Two short horizontal members, one above the other, hold the base of a robot arm in front of a stand's column. This is one of them.

- Column: 80 mm square T-slot profile with 8 mm slots. Corner brackets on its two sides bolt to this part's back with M8, 60 mm each side of the middle; their legs end at 90 mm.
- Arm base: two M8 bolts into the front, 110 mm apart on one horizontal line. The base should be adjustable sideways.
- The base's face lies 80 mm in front of the column, to leave room for plugs and leads.
- The two members' centres are 110 mm apart, and a 67 mm high hatch must come out between them.
- Load: at the arm's peak moment of about 320 Nm, the two bolts together pull with 2.9 kN.
- Indoor use; 20 a year.

Everything that meets this part is an M8 fixing that wants to slide, so I use the same profile family as the column: 80 × 40 mm, in 6063-T6, sawn to 280 mm. No hole has to be drilled, because slot nuts take the base in front and the brackets behind.

Laid with its 80 mm side front to back, the profile sets the base's distance by itself. Its 40 mm height leaves 110 − 40 = 70 mm between the two members, enough for the 67 mm hatch.

Each base bolt pulls with 1.45 kN at 55 mm from the middle, only 5 mm from the bracket's bolt at 60 mm. The beam hardly bends, and the load is a matter for the slot lips and nuts. The length leaves 50 mm beyond each bracket. The sawn ends are deburred, then the piece is anodised.

The model, in build123d:

```python
"""Beam, drawn upright on one sawn end: z runs along its length, with the middle at z = 140.
As mounted, x points to the front and y up."""

from math import cos, radians, sin
from build123d import *

CELL, SLOT_MOUTH, SLOT_LIP, SLOT_WIDE, SLOT_DEPTH, SLOT_FLOOR, CORE_D = 40, 8.2, 4.3, 20, 12.3, 8, 10.2
PROFILE_WALL, CORNER_VOID = 2.2, 5.6
BEAM_LENGTH = 280


def profile_section(across, high):
    """Outline, voids and core centres of a T-slot profile of so many cells."""
    w, h = across * CELL / 2, high * CELL / 2
    slot = [(-SLOT_MOUTH / 2, 0), (-SLOT_MOUTH / 2, SLOT_LIP), (-SLOT_WIDE / 2, SLOT_LIP), (-SLOT_WIDE / 2, SLOT_DEPTH - (SLOT_WIDE - SLOT_FLOOR) / 2), (-SLOT_FLOOR / 2, SLOT_DEPTH)]
    slot += [(-u, v) for u, v in reversed(slot)]
    centres = lambda count: [(k + 0.5 - count / 2) * CELL for k in range(count)]
    outline, bays = [], []
    for turned, count, half, depth in ((0, across, w, h), (90, high, h, w), (180, across, w, h), (270, high, h, w)):
        c, s = round(cos(radians(turned))), round(sin(radians(turned)))
        on_side = lambda points: [(c * u - s * (v - depth), s * u + c * (v - depth)) for u, v in points]
        outline += on_side([(1.5 - half, 0), *[(at + u, v) for at in centres(count) for u, v in slot], (half - 1.5, 0)])
        if count > 1:          # the central void reaches out between two slots
            neck, waist = CELL / 2 - SLOT_WIDE / 2 - PROFILE_WALL, SLOT_DEPTH - (SLOT_WIDE - SLOT_FLOOR) / 2 + 1
            bays += on_side([(-SLOT_DEPTH, CELL - SLOT_DEPTH if high > 1 else waist + SLOT_DEPTH - neck), (-SLOT_DEPTH, waist + SLOT_DEPTH - neck), (-neck, waist),
                             (-neck, PROFILE_WALL), (neck, PROFILE_WALL), (neck, waist), (SLOT_DEPTH, waist + SLOT_DEPTH - neck)][high == 1:])
    near, far = PROFILE_WALL, PROFILE_WALL + CORNER_VOID
    corners = [[(x * (w - u), y * (h - v)) for u, v in ((near, near), (far, near), (far, far), (near, far))][::x * y] for x in (1, -1) for y in (1, -1)]
    return outline, [bays, *corners], [(x, y) for x in centres(across) for y in centres(high)]


across = 2
high = 1
length = BEAM_LENGTH

outline, voids, cores = profile_section(across, high)
with BuildPart() as part:
    with BuildSketch():
        Polygon(*outline, align=None)
        for void in voids:
            Polygon(*void, align=None, mode=Mode.SUBTRACT)
        with Locations(*cores):
            Circle(CORE_D / 2, mode=Mode.SUBTRACT)
    extrude(amount=length)

result = part.part
```
